On the back of a prosthetic hand a 17 mm motor sticks 13 mm out of a 3 mm plate, through a 21.2 mm hole, and this piece encloses its sides. Two 1.1 mm wires must run back along the motor inside it. With the motor's axis as origin, a 2.2 mm tapping screw comes through the plate at (7.5, 12.8) and reaches 5 mm beyond it. A brass post, 5 mm across flats, stands at (-11.5, 11.2) and holds a separate cap 10 mm above the plate; the cap is 26 mm across and has a 21 mm locating lip. The piece carries no motor torque, only knocks and the pull of a glove, and 600 are needed each year.

Knocks and a glove are modest loads, so a thin ABS moulding will do. It is an open tube that the mould releases straight along its axis, with 0.6° of draft on bore and outside.

The tube is 24 mm across and 10 mm high, with a wall of about 1.3 mm. Its bore runs from 21.4 mm at the plate to 21.2 mm at the top. There it centres the cap's lip, and the gap of some 2 mm round the motor takes the wires. Thirty-six half-round ribs run up the outside.

A foot of 26 mm diameter and 2 mm height spreads the pressure on the plate and still passes the brass post. On one side a boss, 7.4 mm high, has a blind hole 6.2 mm deep and about 1.7 mm wide, in which the tapping screw forms its thread. The cap holds down the top.

CAD program (build123d, mm):

```python
"""Motor housing."""

import math
from build123d import *

DRAFT = 1
HAND_MOTOR_X = 15.5
REAR_SCREW_X = 4
REAR_SCREW_Y = 11.2
HOUSING_SCREW = (23, -12.8)
HOUSING_D, HOUSING_BORE, HOUSING_H, HOUSING_FOOT, HOUSING_RIBS = 24, 21.2, 10, 2, 36
CAP_D = 26
UP = (Align.CENTER, Align.CENTER, Align.MIN)


def polar(r, angle, centre=(0, 0)):
    return (centre[0] + r * math.cos(math.radians(angle)), centre[1] + r * math.sin(math.radians(angle)))


def outline(circles, z=0):
    """The face inside a line drawn anticlockwise round circles (x, y, r); a negative r is a hollow."""
    pairs = list(zip(circles, circles[1:] + circles[:1]))
    normals = [math.degrees(math.atan2(b[1] - a[1], b[0] - a[0]) - math.acos((a[2] - b[2]) / math.dist(a[:2], b[:2]))) for a, b in pairs]
    with BuildSketch(Plane.XY.offset(z)) as face:
        with BuildLine():
            for k, (a, b) in enumerate(pairs):
                before, after = normals[k - 1], normals[k]
                turn = (after - before) % 360 - (360 if a[2] < 0 else 0)
                ThreePointArc(polar(a[2], before, a), polar(a[2], before + turn / 2, a), polar(a[2], after, a))
                Line(polar(a[2], after, a), polar(b[2], after, b))
        make_face()
    return face.sketch


REAR_SCREWS = [(REAR_SCREW_X, s * REAR_SCREW_Y) for s in (-1, 1)]
POST_AT, HOUSING_BOSS = [(x - HAND_MOTOR_X, -y) for x, y in (REAR_SCREWS[0], HOUSING_SCREW)]


def ear_plan(at, r, z=0):
    return outline([(*at, r), (at[0] * 0.6, at[1] * 0.6, r + 1)], z)


with BuildPart() as housing:
    with BuildSketch():
        Circle(HOUSING_D / 2)
    extrude(amount=HOUSING_H, taper=DRAFT * 0.6)
    with BuildSketch():
        with PolarLocations(HOUSING_D / 2 - 0.2, HOUSING_RIBS):
            Circle(0.75)
    extrude(amount=HOUSING_H, taper=DRAFT * 0.6)
    with BuildSketch():
        Circle(CAP_D / 2)
    extrude(amount=HOUSING_FOOT, taper=DRAFT)
    extrude(ear_plan(HOUSING_BOSS, 2.3), 7.4, taper=DRAFT * 0.6)
    with BuildSketch():
        Circle(HOUSING_BORE / 2 + 0.12)
    extrude(amount=HOUSING_H, taper=DRAFT * 0.6, mode=Mode.SUBTRACT)
    with Locations(HOUSING_BOSS):
        Cone(0.88, 0.82, 6.2, align=UP, mode=Mode.SUBTRACT)

result = housing.part
```
